- Purpose: inside a toy robot's pelvis, it makes the two thighs swing in opposite directions, and a spring brings it back to the middle.
- Datum: its upright pivot, at the height of the thighs' slots.
- Thighs: one on each side, with an upright slot 6.3 mm wide and 7.5 mm high, centred 27 mm out. Each thigh tilts 12° while the rocker turns 7.5°.
- Bearings in the pelvis: a 7.3 mm hole 4.4–6 mm below the datum, an 11.9 mm hole 3.9–5.1 mm above it.
- Windows in the pelvis's sides, about 23 mm out: 12.8 mm wide, 6.5 mm high. Their edges end the turn.
- Spring: 6.2 mm across, 13 mm long, lying sideways 12 mm behind the pivot in windows of two ribs, which leave a 2.9 mm gap between them, 5.1–8 mm up. It gives 8 to 12 N.
- Push from each thigh: up to 15 N.
- No maintenance; 100,000 a year.

The thigh tilts one way while the rocker turns about another axis, so the arms end in 6 mm balls, which stay in contact at any angle. Acetal slides on the pelvis and thighs without upkeep.

The pivot has an 11.6 mm hub above and a 7 mm stub below, each with 0.3 mm of play. Two bearings at different heights keep the arms from drooping.

Each arm is 6 mm high and narrows from the hub to 6.8 mm at the pelvis's window, where it meets the edge and ends the turn. The ball's neck is 4.75 mm thick. 15 N acting 3.2 mm out bends it by 48 N mm, about 5 MPa.

A 2 mm tail reaches back between the two ribs. Its 13 mm window matches theirs, so one spring pushes it back from either side.

The hub is cored from above and below, and the arms from below, to a web of about 1.6 mm. That keeps them from sinking. The hub's upper core goes down to 1.2 mm below the datum, and the lower core ends 2.8 mm below it. With the web just above the datum instead, a solid ring 3.7 mm thick and 4.4 mm high would stand round the lower core, and would sink or hold voids. The arms' pockets reach in to a round of 5.8 mm radius about the pivot; if they began straight across, 6.6 mm from it, lumps 3.6 mm thick would stay where the arms leave the hub. The hub and the arms' roots are nowhere thicker than about 2.7 mm. The mould parts at mid-height of the arms.

The model, in FreeCAD:

```python
"""Rocker. Ties the thighs in opposite phase; z is its pivot."""

import FreeCAD as App
import Part
from FreeCAD import Vector

WALL = 1.6
RIB_DRAFT = 0.011
ORIGIN, UP = Vector(0, 0, 0), Vector(0, 0, 1)


def both(half):
    """A symmetric outline from its right half, listed upward."""
    return list(half) + [(-x, y) for x, y in half[::-1] if x]


def inset(outline, depth):
    """The outline with each side moved in by depth."""
    points, moved = [Vector(x, y, 0) for x, y in outline], []
    for before, p, after in zip(points[-1:] + points, points, points[1:] + points[:1]):
        m, n = [Vector(-d.y, d.x, 0).normalize() for d in (p - before, after - p)]
        q = p + (m + n) * (depth / (1 + m.dot(n)))
        moved.append((q.x, q.y))
    return moved


def oblong(x0, x1, y0, y1):
    return [(x0, y0), (x1, y0), (x1, y1), (x0, y1)]


def polygon(points):
    return Part.makePolygon(points + points[:1])


def level(outline, z):
    """The points of an outline at height z."""
    return [Vector(x, y, z) for x, y in outline]


def plateau(outline, z0, z1, slope):
    """A drafted pad on an outline, from z0 to z1; it narrows toward z1 by slope."""
    low, high = level(outline, z0), level(inset(outline, slope * abs(z1 - z0)), z1)
    flanks = [[low[i - 1], low[i], high[i], high[i - 1]] for i in range(len(low))]
    return Part.Solid(Part.Shell([Part.Face(polygon(corners)) for corners in [low, high] + flanks]))


def post(d, z0, z1, slope=RIB_DRAFT):
    """A round post or core pin of diameter d at z0, which narrows toward z1."""
    height = abs(z1 - z0)
    return Part.makeCone(d / 2, d / 2 - slope * height, height, Vector(0, 0, z0), Vector(0, 0, z1 - z0))


def turned(profile):
    """A body of revolution about z from (radius, height) points."""
    face = Part.Face(polygon([Vector(0.6 * r, 0.8 * r, z) for r, z in profile]))
    return face.revolve(ORIGIN, UP, 360)


ROCKER_Y = -16.5
ROCKER_ARM = 27
BALL = 6
ROCKER_HUB, ROCKER_STUB, ROCKER_HALF, ROCKER_TIP, TAIL_Y, TAIL_THICK = 11.6, 7, 3, (3.4, 23.8), -9.9, 2
RETURN_X, RETURN_WINDOW = 12, 13  # the centring spring lies in a window of the rocker's tail and of two ribs


def rocker_tail():
    x0, x1, end = RETURN_X - 5.6, RETURN_X + 5.5, RETURN_WINDOW / 2 + 1.8
    return [(5, -2), (x0, -4), (x0, -end), (x1, -end), (x1, end), (x0, end), (x0, 4), (5, 2)]


def rocker_pockets():
    pocket = [(-3.3, 4), (3.3, 4), (1.9, 21.4), (-1.9, 21.4)]
    root = post(ROCKER_HUB, -5, 2, -RIB_DRAFT)  # the arms' pockets end round the hub
    slots = [
        plateau(pocket, -4, 1.4, slope=0.018).cut(root),
        plateau(oblong(-0.75, 0.75, 20.5, ROCKER_ARM + 1.4), -4, 1.4, slope=0.018),
    ]
    return [slot.rotated(ORIGIN, UP, turn) for slot in slots for turn in (0, 180)] + [post(ROCKER_STUB - 2.8, -7, -2.8)]


hub, stub, (tip, end), top = ROCKER_HUB / 2, ROCKER_STUB / 2, ROCKER_TIP, TAIL_Y - ROCKER_Y + TAIL_THICK / 2
bar = both([(tip, -end), (hub - 0.2, 0), (tip, end)])
rings = [(-ROCKER_HALF, inset(bar, 0.06)), (0, bar), (ROCKER_HALF, inset(bar, 0.06))]
rocker = Part.makeLoft([polygon(level(outline, z)) for z, outline in rings], True, True)

bodies = [
    turned([(0, -5.9), (stub - 0.3, -5.9), (stub - 0.02, -5.6), (stub, -3.8), (4.5, -3.8), (4.55, -2.8),
            (hub - 0.05, -2.8), (hub, 0), (hub - 0.08, top), (0, top)]),
    plateau(rocker_tail(), top - TAIL_THICK, top - 0.05, slope=RIB_DRAFT),
]
centre = Vector(0, ROCKER_ARM, 0)
rod = Part.makeCylinder((BALL - 1.25) / 2, ROCKER_ARM - (end - 1), centre, Vector(0, -1, 0))
ball = Part.makeSphere(BALL / 2, centre, Vector(0, 1, 0))
for turn in (0, 180):
    bodies += [shape.rotated(ORIGIN, UP, turn) for shape in (rod, ball)]
rocker = rocker.multiFuse(bodies).removeSplitter()

window = Part.makeBox(8, RETURN_WINDOW, 4, Vector(RETURN_X - 4, -RETURN_WINDOW / 2, top - 3))
bore = post(ROCKER_HUB - 2 * WALL, top + 0.1, WALL - 2.8)  # leaves a web at the hub's underside
for tool in [window] + rocker_pockets() + [bore]:
    rocker = rocker.cut(tool)

result = rocker.removeSplitter()
Part.show(result)
```
